Liquid poured from a glass bottle must break off cleanly at this removable edge, which sits round the outside of the bottle's lip and comes off by hand, without a tool, for washing. Taking the glass rim as zero, the lip's corners are 37.6 mm across at the rim, 39 mm at 1.1 mm down (rounded to 2.5 mm, so 38.6 mm at its widest) and 38 mm at 3.2 mm, above a ledge at 4.7 mm; a screw cap passes over with thread crests no narrower than 42.3 mm, and its top can come down to 0.5 mm above the rim. It sees steam at 121 °C, ethanol and bleach, and 200,000 are needed a year.

The ring has to stretch over glass, bear steam and stay clean, so it is injection-moulded in polypropylene.

Its seat copies the lip 0.2 mm a side smaller, so it grips. The bead below is 0.5 mm a side smaller than the lip's widest place: 2.7% of stretch to pass, with a ramp on both sides so it goes on and comes off. The flat foot ends 1 mm above the ledge, room for a thumbnail.

The outside flares to 41 mm, 41.4 mm when fitted, which clears the cap's crests by 0.45 mm a side. The edge is only 0.3 mm thick, so little liquid clings to it. It stands 0.3 mm over the rim, 0.2 mm short of the cap's lowest position, and the top slopes inward to return the last drop.

The outside narrows toward the foot, so the cavity draws off downward; the freed ring then strips off its core. The gate sits under the foot, which touches nothing.

The part in build123d (millimetres):

```python
"""Pouring ring. Its origin is the middle of its underside, 3.7 mm below the glass rim, and Z points up.
RIM_Z, LIP_Z, GROOVE_Z and RING_Z are heights above the bottle's foot."""

from build123d import *

RIM_Z = 225
LIP_R, LIP_Z, LIP_ROUND = 19.5, RIM_Z - 1.1, 2.5  # round lip that carries the pouring ring
RIM_R, GROOVE_R, GROOVE_Z = 18.8, 19, RIM_Z - 3.2  # where it ends above and below
RING_Z, RING_H = RIM_Z - 3.7, 4  # its edge stands 0.3 over the rim
RING_R, RING_FOOT_R, RING_LEAD_R = 19.8, 19.6, 19  # waist, and the flat foot outside and inside
RING_PRESS = 0.2  # a side: it sits stretched on the lip, and its bead catches by 0.5
DRIP_R, DRIP_EDGE, FLARE_Z = 20.5, 0.3, 2.9  # the crests of the cap's thread pass over it


def outline(corners):
    """A line through (radius, height, corner radius)."""
    FilletPolyline([c[:2] for c in corners], radius=[c[2] for c in corners[1:-1]])


with BuildPart() as ring:
    with BuildSketch(Plane.XZ):
        with BuildLine():
            outline([
                (RING_FOOT_R, 0, 0), (RING_R, FLARE_Z, 0.5), (DRIP_R, RING_H - DRIP_EDGE, 0), (DRIP_R, RING_H, 0),  # drip edge
                (RIM_R - RING_PRESS, RIM_Z - RING_Z, 0),  # the top drains toward the rim
                (LIP_R - RING_PRESS, LIP_Z - RING_Z, LIP_ROUND),  # seat
                (GROOVE_R - RING_PRESS, GROOVE_Z - RING_Z, 0.5), (RING_LEAD_R, 0, 0)])  # snap bead and its lead-in
            Line((RING_LEAD_R, 0), (RING_FOOT_R, 0))
        make_face()
    revolve()

result = ring.part
```
